This ring is the foot of a lunar lander's body frame. Heights are from its top face, bearings about the lander's axis.

- Six welded posts, 40 mm square, stand on it at radius 760, every 60° from 0°. Each brings up to 21 kN down at launch.
- Supports below lie 9.9° to each side of every post. An M10 tank screw at radius 756.3 and a 10 mm dowel at 738 pass through into each.
- A 6 mm deck, 1,552 across, lies 12 below; twelve M6 screws at radius 755, from 15° every 30°.
- Skin of 1,592 bore: M6 screws 31 below, every 15° except at the leg brackets.
- Leg brackets at 30° and every 60°: two M8 screws each, 96 apart, 31 below.
- Payload: M8 at 262.5° and 277.5°, 31 below.
- A cable rail's back corners touch at radius 725.
- Two a year.

The ring needs a level face for posts, tank feet and deck, and an upright one for skin and legs. An angle section gives both. I roll it from 6061 angle in T4, 12 mm thick, because two rings a year do not justify a forging, and milling from plate would waste the middle.

The level flange runs from radius 725 to 796. The upright one hangs 50 mm down at the outside and clears the deck's edge by 8 mm.

Each post presses midway between two supports 260 mm apart. As a simple beam that is 21 kN × 260 / 4 = 1.37 kN m. Through an M6 hole in the upright flange the section modulus is about 6,360 mm³, so the lower edge sees 215 MPa of 240. The welded top face sees far less. The 240 MPa hold once the welded frame is aged to T6, 8 hours at 175 °C. Seams then reach only 170 MPa, so the weld that closes the ring must not lie under a post: I put it at 22.5°, beyond the supports and clear of every hole.

Screws that end here get threads through the full 12 mm. Tank screws pass through 11 mm holes. The dowel holes are reamed together with the parts below, so that all twelve share the shear.

The model, in CadQuery:

```python
"""Base ring."""

from math import atan2, cos, degrees, hypot, radians, sin
import cadquery as cq

SHELL_R, SKIN_T = 800, 4
SKIN_R = SHELL_R - SKIN_T
FRONT = 270
RING_IN, RING_H, RING_T = 725, 50, 12
SKIN_SCREW_DROP, SKIN_SCREW_STEP = 31, 15
DECK_SCREW_R = 755
DECK_SCREWS = range(15, 360, 30)
DOWEL_D, RING_DOWEL_R = 10, 738  # reamed together, they pass 17 kN of shear from each gusset to deck and base ring
PAYLOAD_TURN = 7.5  # the front payload face: M8 in the base and waist rings, to each side of the front
TANK_R = 680
LUG_L = 40
BIPOD_SPREAD = 130
BIPOD_R = TANK_R + LUG_L
TOE_SCREW_X = 25
LEGS = range(0, 360, 60)
NODES = range(30, 360, 60)
NODE_SCREW_Y = 48


def polar(radius, bearing):
    return radius * cos(radians(bearing)), radius * sin(radians(bearing))


SIDES = (1, -1)
GUSSET_TURN = degrees(atan2(BIPOD_SPREAD, BIPOD_R + TOE_SCREW_X))
GUSSETS = [b + side * GUSSET_TURN for b in LEGS for side in SIDES]


def dowel_holes():
    """In line with the gussets' seats."""
    return [polar(RING_DOWEL_R, b) for b in GUSSETS]


RING_SECTION = [(RING_IN, 0), (RING_IN, -RING_T), (SKIN_R - RING_T, -RING_T), (SKIN_R - RING_T, -RING_H), (SKIN_R, -RING_H), (SKIN_R, 0)]


def toe_clearances():
    """The lower bipods' screws pass through base ring and deck into the gussets."""
    return [polar(hypot(BIPOD_R + TOE_SCREW_X, BIPOD_SPREAD), b) for b in GUSSETS]


def skin_hole(bearing, d, y=0):
    """A cutter through the ring's wall, parallel to the bearing and y to its side."""
    return (
        cq.Workplane("YZ", origin=(SKIN_R - 2 * RING_T, 0, 0))
        .center(y, -SKIN_SCREW_DROP)
        .circle(d / 2)
        .extrude(3 * RING_T)
        .rotate((0, 0, 0), (0, 0, 1), bearing)
    )


skin_threads = [skin_hole(b, 6) for b in range(0, 360, SKIN_SCREW_STEP) if b not in NODES]
nodes = [skin_hole(b, 8, side * NODE_SCREW_Y) for b in NODES for side in SIDES]
payload_points = [skin_hole(FRONT + side * PAYLOAD_TURN, 8) for side in SIDES]

ring = (
    cq.Workplane("XZ")
    .polyline(RING_SECTION)
    .close()
    .revolve(360, (0, 0, 0), (0, 1, 0))
    .copyWorkplane(cq.Workplane("XY"))
    .pushPoints(toe_clearances())
    .hole(11)
    .pushPoints(dowel_holes())
    .cskHole(DOWEL_D, DOWEL_D + 1, 90)
    .pushPoints([polar(DECK_SCREW_R, b) for b in DECK_SCREWS])
    .hole(6)
)
for cutter in skin_threads + nodes + payload_points:
    ring = ring.cut(cutter)

result = ring
```
